Along each side of a robot's deck runs a sill that ties the cabinet's posts to the deck. The cabinet carries the arm.

Distances are from the sill's front end, in mm.

- Posts: 50 × 50 section, M10 threads 25 deep in their lower ends, standing at 25, 525, 590 and 1185. Each of the front two pushes or pulls with up to 2 kN.
- Below lies a flat 6 mm deck plate, on cross rails at 110, 440 and 825. The rails' M8 threads begin 14 below their top. The sill must lie flat on the plate.
- A diagonal brace with a 9 mm hole meets the sill's inner side at 210, at mid-height.
- Panels stand against the cabinet's outside, so no screw head may project there.
- Left and right are needed, 24 in all each year.

The posts are 50 mm square, so I use T-slot profile of the same size in 6063-T6, sawn to 1210 mm. It ends flush with the outermost posts.

The screws decide the details. Heads on the outside would bear on the slot's thin lips, 4 mm thick, and would also hold the sill off the deck. I therefore mill seats 14 mm deep through the lips, so that each head bears on the solid core. The M10 heads are 10 mm high and disappear into the underside; the screws run up into the posts. The M8 heads sink into the top, and their screws run down through the deck plate into the cross rails.

This also sets the order: posts first, with the frame on the bench, then the finished frame onto the deck.

The brace's M8 thread goes right through the core, so the same piece fits left and right. The holes are drilled in a jig, which suits 24 pieces.

CAD program (CadQuery, mm):

```python
"""Sill, drawn standing on its front end: z is the distance from that end, and +y is the side that faces up on the robot."""

import cadquery as cq

CLEAR = {3: 3.4, 4: 4.5, 5: 5.5, 6: 6.6, 8: 9, 10: 11, 12: 13.5}
CAP_HEAD = {3: 5.5, 4: 7, 5: 8.5, 6: 10, 8: 13, 10: 16, 12: 18}
LOAD_Y = (-565, -150, 180, 565)
BAR, SLOT_W, SLOT_LIP, SLOT_DEEP, BAR_R = 50, 8, 4, 14, 3  # T-slot profile 50 x 50, slot 8
CELL = 7.5
CELL_AT = 18.5
CABINET_Y0 = -260
CABINET_Y1 = 290
POST_Y = (CABINET_Y0 + BAR / 2, CABINET_Y1 - BAR / 2)
SILL_SCREW_Y = LOAD_Y[1:]
RACK_Y0 = 305
RACK_Y1 = 950
RACK_POST_Y = (RACK_Y0 + BAR / 2, RACK_Y1 - BAR / 2)
BRACE_Y = -50


def profile(length):
    """A length of T-slot profile from z = 0 up."""
    half = BAR / 2
    groove = [(SLOT_W / 2, 0), (SLOT_W / 2, SLOT_LIP), (12, SLOT_LIP), (12, 7), (5, SLOT_DEEP)]
    outline = groove + [(-x, y) for x, y in reversed(groove)]
    slot = cq.Workplane("XY").polyline([(x, y - half) for x, y in outline]).close().extrude(length)
    cells = cq.Workplane("XY").rarray(2 * CELL_AT, 2 * CELL_AT, 2, 2).rect(CELL, CELL).extrude(length)

    bar = cq.Workplane("XY").box(BAR, BAR, length, centered=(True, True, False)).edges("|Z").chamfer(BAR_R)
    for a in (0, 90, 180, 270):
        bar = bar.cut(slot.rotate((0, 0, 0), (0, 0, 1), a))
    return bar.cut(cells)


CORE_T = BAR - 2 * SLOT_DEEP


def make_sill():
    return (
        profile(RACK_Y1 - CABINET_Y0)
        # Holes for screws whose heads go down through the slot's lips and bear on the core.
        .copyWorkplane(cq.Workplane("XZ", origin=(0, -BAR / 2, 0)))
        .pushPoints([(0, y - CABINET_Y0) for y in POST_Y + RACK_POST_Y])
        .cboreHole(CLEAR[10], CAP_HEAD[10] + 1, SLOT_DEEP)
        .copyWorkplane(cq.Workplane("ZX", origin=(0, BAR / 2, 0)))
        .pushPoints([(y - CABINET_Y0, 0) for y in SILL_SCREW_Y])
        .cboreHole(CLEAR[8], CAP_HEAD[8] + 1, SLOT_DEEP)
        # A hole through the core from the side; the thread starts at the floor of the slot.
        .copyWorkplane(cq.Workplane("YZ", origin=(CORE_T / 2, 0, 0)))
        .pushPoints([(0, BRACE_Y - CABINET_Y0)])
        .hole(8, CORE_T)
    )


result = make_sill()
```
